Job: join a sensor mast to the deck of a driverless truck, so that the mast can be taken off. Datum: the axis of the mast's post and the deck's top face.

- The post is a 50 mm square steel tube, standing upright on this part.
- The deck is steel, 12.7 mm thick.
- A vertical panel stands directly behind the post, 25 mm from its axis; nothing may reach past it.
- A cable opening in the deck begins 76 mm in front of the axis and must stay free.
- The mast weighs about 10 kg. Somebody may push it sideways with 200 N, 846 mm above the deck; assume that this part alone holds it.
- Tools reach it only from above the deck.
- Indoors, 150 pieces a year.

A flat plate is enough: S235, 9.53 mm thick, laser cut to 124 x 61 mm with 6 mm corners, then drilled. The post is welded on top, along its front and both sides; a bead at its back would keep it off the panel.

Its back edge is level with the post's back, so it can stand against the panel. The front edge reaches 36 mm from the axis and leaves the cable opening free. Four 9 mm holes for M8 screws sit 48 mm to each side, 22 mm in front of the axis and 10 mm behind it. That leaves 16 mm between a screw head and the post, for the weld and a key.

The push makes 200 x 846 = 169 N m. Across the 96 mm between the screw rows that is 1.76 kN a row, or 0.9 kN a screw. Beside the post the plate bends with 1.76 kN x 23 mm over 923 mm³, which is 44 MPa.

The part in build123d (millimetres):

```python
"""Mast foot. x = y = 0 is the axis of the post, and the panel stands on the +y side; z counts from the ground, so the deck's top face is at z = 954."""

from functools import cache
from build123d import *

T5 = 4.76
T10 = 9.53
CLEAR = {3: 3.4, 4: 4.5, 5: 5.5, 6: 6.6, 8: 9, 10: 11}
SIDES = (-1, 1)
BACK = 178
DECK_TOP = 954
PANEL_Y = BACK - T5
POST = 50
POST_Y = PANEL_Y - POST / 2
MAST_FOOT_HOLES = [(s * 48, POST_Y + y) for s in SIDES for y in (-22, 10)]
Z = Vector(0, 0, 1)
CUT = Mode.SUBTRACT
STANDING = (Align.CENTER, Align.CENTER, Align.MIN)


def block(x0, x1, y0, y1, z0, z1, mode=Mode.ADD, r=0, along=Axis.Z):
    """A box between these faces, with its edges along one axis rounded by r."""
    solid = Solid.make_box(abs(x1 - x0), abs(y1 - y0), abs(z1 - z0), Plane((min(x0, x1), min(y0, y1), min(z0, z1))))
    add(solid.fillet(r, solid.edges().filter_by(along)) if r else solid, mode=mode)


def boss(points, way, d, length, mode=Mode.ADD):
    with Locations(*[Plane(p, z_dir=way) for p in points]):
        Cylinder(d / 2, length, align=STANDING, mode=mode)


def drill(points, way, d, depth):
    boss(points, way, d, depth, CUT)


MAST_FOOT_TOP = DECK_TOP + T10


@cache
def make_mast_foot():
    with BuildPart() as part:
        block(-62, 62, -36, POST / 2, DECK_TOP, MAST_FOOT_TOP, r=6)
        drill([(x, y - POST_Y, DECK_TOP) for x, y in MAST_FOOT_HOLES], Z, CLEAR[8], T10)
    return part.part


result = make_mast_foot()
```
